- Divides two small liquid wells in a sensor chip and carries a pored film, through which the liquids meet.
- Datum: the chip's top face, midway between the wells.
- It stands in a slit 0.4 mm wide and 3.3 mm deep, whose floor is an arc of 5 mm radius. It is glued there.
- The wells are 4 mm across and 3 mm deep, and open into the slit through necks 2 mm wide.
- The film comes on a ring 3 mm across and 0.05 mm thick, open over the middle 1.6 mm. Its pores lie within 0.65 mm of its centre, which belongs 1.7 mm below the top.
- It must insulate: picoampere currents are measured across it.
- Wet with salt buffer and lipid oil.
- 10 a year, and one more for each spare chip.

Leakage past the film would drown the signal, so the piece must be an insulator that fills its slit. PET sheet does this and laser cuts cleanly at this size.

The slit is 0.4 mm wide and the film's ring takes 0.05 mm. A sheet of 0.3 mm leaves 0.05 mm for glue. The outline is an arc of 4.95 mm radius, 0.05 mm less than the slit's floor, cut off straight so that the top edge lies flush with the chip.

One hole of 1.6 mm, 1.7 mm below the top edge, matches the open middle of the film and leaves every pore free. The ring overlaps it by 0.7 mm all round, which is the gluing face. Below the hole, 0.75 mm of sheet remains.

The model, in FreeCAD:

```python
"""Separator. Carries the pore film over its aperture. Its top edge lies on the x axis."""

import FreeCAD as App
import Part
from FreeCAD import Vector

SLIT_R = 5
SLIT_DEPTH = 3.3
SEPARATOR_T, APERTURE_D, APERTURE_DEPTH = 0.3, 1.6, 1.7

separator = Part.makeCylinder(SLIT_R - 0.05, SEPARATOR_T, Vector(0, SLIT_R - SLIT_DEPTH, 0))
separator = separator.common(
    Part.makeBox(2 * SLIT_R, 2 * SLIT_R, SEPARATOR_T, Vector(-SLIT_R, -2 * SLIT_R, 0))
)
separator = separator.cut(
    Part.makeCylinder(APERTURE_D / 2, SEPARATOR_T, Vector(0, -APERTURE_DEPTH, 0))
)

result = separator
Part.show(result)
```
